Floor and side walls of a 6.1 kg blade server that slides on a shelf; 100,000 a year. Datum: middle of the body's front face, at the floor's underside (the floor's lip reaches 3 in front of it); x right, y back, z up, mm.
- Body: 203 wide, 600 deep.
- Front panel: 0.8 thick, face at y 0, sides back to y 9; open below z 5 from x -31.5 to its right end, where the floor's lip passes.
- Clinched standoffs, shank 4.2, at (76,18), (-6,14), (0,132), (±91,140), (±42,320), (±73.5,320), (0,478), (-91,500), (-40,568), (±91,583); x -86, -25, 28, 89 at y 44 and 104; x -3, 83 at y 501 and 563.
- Lid skirts: inner faces x ±99.9, above z 34.5. Their 3 mm pins at y 75, 280, 495, 570, z 42 slide back 12, then lift.
- Front frame: inner faces x ±99.9, to y 55; 2.4 rivets at (y,z) (14,44.3), (29,41.5), (46,25), (29,7.5).
- Rear panel: flush 2.4 rivets at y 593, in the walls at z 41 and the floor at x 0, ±80.
- Lever pivot: sunk M3 screw at (94.5,4), 330 N, 1,100 N if stuck. Stop post: shank 7.1 at (87.5,14.7).
- Label pins: shank 2.3 at (-64,40), (-64,50).
- SD cards: left wall, y 73, z 3.5 and 11.2, pushed by fingertip.
- Air-guide tabs: 12 wide, resting at z 46, y 210 and 430.

One piece of 1 mm galvanised steel from a progressive die gives floor and walls without a joint.

- **Stepped walls.** Up to z 32 the outer faces stand at x ±100.7. Above z 33.7 they stand 1 mm further in, so the lid's skirts lie outside them with 0.2 clearance and add no width. At the front the walls stand at ±99.9, against the frame.
- **L-slots.** They are 3.4 high for the 3 mm pins, and open upwards at the rear end of the 12 mm slide.
- **Notches.** 12.6 wide, they hold the 12 mm tabs lengthwise.
- **Flush underside.** The floor's rivets, label pins and pivot screw sit in countersinks, since the tray slides on its shelf.
- **Card window.** The wall is sunk by 0.8 around the upper slot, so a fingertip can push the card.
- **Pivot.** The screw's cone bears on about 4.95 x 0.55: 330 N gives 121 MPa. The 1,100 N case may dent the seat and must be tested.

The model, in FreeCAD:

```python
"""Tray."""

import FreeCAD as App
import Part
from FreeCAD import Vector
from math import cos, radians, sin, tan

WIDTH, HEIGHT, LENGTH = 203, 50, 600
T, TRAY_T, BEND_R, JOGGLE = 0.8, 1, 0.8, 30
SIDE, TOP = WIDTH / 2 - T, HEIGHT - T
WALL, WALL_TOP, SKIRT_Z = SIDE - TRAY_T, 47.7, 34.5
PANEL_DEEP = 9
SEAM_Y = 35
CHEEK_Y = 55
LIP_X, LIP_Y = (-31, 98), -3
CARD_Y, CARD_LONG, CARD_Z, CARD_RECESS = 73, 25, 11.2, (27.6, 5.4, 0.8, 1)
RIVET_HOLE, RIVET_HEAD, RIVET_CONE = 2.5, 4.5, 120
SUNK_HOLE, SUNK_HEAD = 4.4, 5.5
CHEEK_RIVETS = [(14, 44.3), (29, 41.5), (46, 25), (29, 7.5)]
REAR_RIVET, FLOOR_RIVET_X = (LENGTH - 7, 41), (-80, 0, 80)
PIN_Y, TAIL_PIN_Y, PIN_Z, COVER_SLIDE = (75, 280, 495), 570, 42, 12
PIN_D = 3
PIN_TAIL = 2.3
PIN_FLARE = 3.6
BAY_X = (-55.5, 58.5)
TAG_X = -64
TAG_PIN_Y = (40, 50)
PIVOT = (94.5, 4)
SWING = 75
BRACKET_SCREW = (-6, 14)
CAGE_FEET = [(x, y) for x in (-30.5, 30.5) for y in (44, 104)]
CPU_Y = (238, 402)
NET_AT = (40, 532)
NET_HOLES = [(x, y) for x in (-43, 43) for y in (-31, 31)]
BAFFLE_Z = 46
BAFFLE_TAB = 110
BAFFLE_Y = sum(CPU_Y) / 2
BOARD_SCREWS = [(76, 18), (-91, 140), (91, 140), (0, 132), (-42, BAFFLE_Y), (42, BAFFLE_Y), (-73.5, BAFFLE_Y), (73.5, BAFFLE_Y),
                (-91, 500), (0, 478), (-91, 583), (-40, 568), (91, 583)]
FOOT_SCREWS = [(bay + x, y) for bay in BAY_X for x, y in CAGE_FEET]
SPACERS = [(NET_AT[0] + x, NET_AT[1] + y) for x, y in NET_HOLES]
BOARD_HOLES = BOARD_SCREWS + [BRACKET_SCREW] + FOOT_SCREWS + SPACERS
STOP_D = 7.1
STOP_ARM = (8.5, 6 + STOP_D / 2)
STOP_POST = (PIVOT[0] + STOP_ARM[0] * cos(radians(SWING)) - STOP_ARM[1] * sin(radians(SWING)),
             PIVOT[1] + STOP_ARM[0] * sin(radians(SWING)) + STOP_ARM[1] * cos(radians(SWING)))
RUN = 1 / tan(radians(JOGGLE))


def across(face, y, length):
    """Extrude a section of x and z from y towards the rear."""
    section = face.rotated(Vector(0, 0, 0), Vector(1, 0, 0), 90).translated(Vector(0, y, 0))
    return section.extrude(Vector(0, length, 0))


def block(x, y, z):
    """Box between pairs of limits."""
    return Part.makeBox(x[1] - x[0], y[1] - y[0], z[1] - z[0], Vector(x[0], y[0], z[0]))


def outline(points, r=0):
    """Polygon with rounded corners; a third number is that corner's own radius."""
    spots = [Vector(p[0], p[1], 0) for p in points]
    corners = []
    for i, p in enumerate(points):
        spot = spots[i]
        radius = p[2] if len(p) > 2 else r
        if radius:
            back = (spots[i - 1] - spot).normalize()
            ahead = (spots[(i + 1) % len(spots)] - spot).normalize()
            half_angle = back.getAngle(ahead) / 2
            reach = radius / tan(half_angle)
            middle = spot + (back + ahead).normalize() * (radius / sin(half_angle) - radius)
            corners.append((spot + back * reach, middle, spot + ahead * reach))
        else:
            corners.append((spot,))
    edges = []
    for i, corner in enumerate(corners):
        edges.append(Part.LineSegment(corners[i - 1][-1], corner[0]).toShape())
        if len(corner) == 3:
            edges.append(Part.Arc(*corner).toShape())
    return Part.Face(Part.Wire(edges))


def mirrored(points):
    return points + [(-p[0], *p[1:]) for p in reversed(points)]


def bent(outside, inside):
    """Section of sheet between the right halves of its two faces."""
    return outline(mirrored(outside) + mirrored(inside)[::-1])


def emboss(body, place, length, width, height, r, t):
    """Flat top and walls of 45 degrees, rising along x from the face at the place."""
    long, wide = length + 2 * height, width + 2 * height
    stamp = Part.makeBox(t + height, long, wide, place - Vector(t, long / 2, wide / 2))
    stamp = stamp.makeFillet(r + height, [e for e in stamp.Edges if e.BoundBox.XLength > t])
    top = max(stamp.Faces, key=lambda f: f.CenterOfMass.x)
    stamp = stamp.makeChamfer(height, top.Edges)
    return body.fuse(stamp).cut(stamp.translated(Vector(-t, 0, 0)))


def countersink(body, places, normal, hole=RIVET_HOLE, head=RIVET_HEAD, cone=RIVET_CONE):
    inward = Vector(*normal) * -1
    for place in places:
        spot = Vector(*place)
        drill = Part.makeCylinder(hole / 2, TRAY_T, spot, inward)
        sink = Part.makeCone(head / 2, 0, head / 2 / tan(radians(cone / 2)), spot, inward)
        body = body.cut(drill.fuse(sink))
    return body


low, inner = SKIRT_Z - T, SIDE - T
outer_r = BEND_R + TRAY_T
shift = TRAY_T / 2 * tan(radians(JOGGLE / 2))

wall = bent(
    [(WALL, WALL_TOP), (WALL, low + shift, BEND_R), (SIDE, low - TRAY_T * RUN + shift, outer_r), (SIDE, 0, outer_r)],
    [(WALL - TRAY_T, WALL_TOP), (WALL - TRAY_T, low - shift, outer_r),
     (SIDE - TRAY_T, low - TRAY_T * RUN - shift, BEND_R), (SIDE - TRAY_T, TRAY_T, BEND_R)],
)
front = bent(
    [(inner, WALL_TOP), (inner, 0, outer_r)],
    [(inner - TRAY_T, WALL_TOP), (inner - TRAY_T, TRAY_T, BEND_R)],
)
tray = across(wall, CHEEK_Y + 1.5, LENGTH - CHEEK_Y - 1.5)
tray = tray.fuse(across(front, PANEL_DEEP, CHEEK_Y - PANEL_DEEP - 0.5))
tray = tray.cut(block((-SIDE, SIDE), (0, 22), (0, 40.5)))
tray = tray.cut(block((-SIDE, SIDE), (SEAM_Y - 1, CHEEK_Y), (low, TOP)))
edge = inner - 2.5
tray = tray.fuse(block((-edge, edge), (10, CHEEK_Y + 2), (0, TRAY_T)))
lip = outline([(-edge, T), (LIP_X[0], T), (LIP_X[0], LIP_Y, 1), (LIP_X[1], LIP_Y, 1), (LIP_X[1], T),
               (inner - 0.5, T), (inner - 0.5, 12), (-edge, 12)])
tray = tray.fuse(lip.extrude(Vector(0, 0, TRAY_T))).removeSplitter()

# Two slots for flash cards
tray = emboss(tray, Vector(TRAY_T - SIDE, CARD_Y, CARD_Z), *CARD_RECESS, TRAY_T)
for z in ((0, 5.5), (CARD_Z - 1.3, CARD_Z + 1.3)):
    tray = tray.cut(block((-SIDE, 3.5 - SIDE), (CARD_Y - CARD_LONG / 2, CARD_Y + CARD_LONG / 2), z))

# L-slots for the cover's pins and notches for the baffles
half = PIN_D / 2 + 0.2
for y in (*PIN_Y, TAIL_PIN_Y):
    back = y + COVER_SLIDE + PIN_D / 2
    slot = [(y - PIN_D / 2, PIN_Z - half), (back, PIN_Z - half), (back, TOP), (back - 3.6, TOP), (back - 3.6, PIN_Z + half), (y - PIN_D / 2, PIN_Z + half)]
    section = outline(slot, 0.6)
    section.Placement = App.Placement(Vector(-SIDE, 0, 0), App.Rotation(Vector(1, 1, 1), 120))
    tray = tray.cut(section.extrude(Vector(2 * SIDE, 0, 0)))
for y in (BAFFLE_Y - BAFFLE_TAB, BAFFLE_Y + BAFFLE_TAB):
    tray = tray.cut(block((-SIDE, SIDE), (y - 6.3, y + 6.3), (BAFFLE_Z, TOP)))

for y, z in CHEEK_RIVETS:
    tray = tray.cut(Part.makeCylinder(RIVET_HOLE / 2, 2 * SIDE, Vector(-SIDE, y, z), Vector(1, 0, 0)))
for s in (-1, 1):
    tray = countersink(tray, [(s * WALL, *REAR_RIVET)], (s, 0, 0))
tray = countersink(tray, [(x, REAR_RIVET[0], 0) for x in FLOOR_RIVET_X], (0, 0, -1))
tray = countersink(tray, [(TAG_X, y, 0) for y in TAG_PIN_Y], (0, 0, -1), PIN_TAIL, PIN_FLARE, 90)
tray = countersink(tray, [(*PIVOT, 0)], (0, 0, -1), SUNK_HOLE, SUNK_HEAD, 90)
for x, y in BOARD_HOLES:
    tray = tray.cut(Part.makeCylinder(4.2 / 2, TRAY_T, Vector(x, y, 0)))
tray = tray.cut(Part.makeCylinder(STOP_D / 2, TRAY_T, Vector(*STOP_POST, 0)))

result = tray.removeSplitter()
Part.show(result)
```
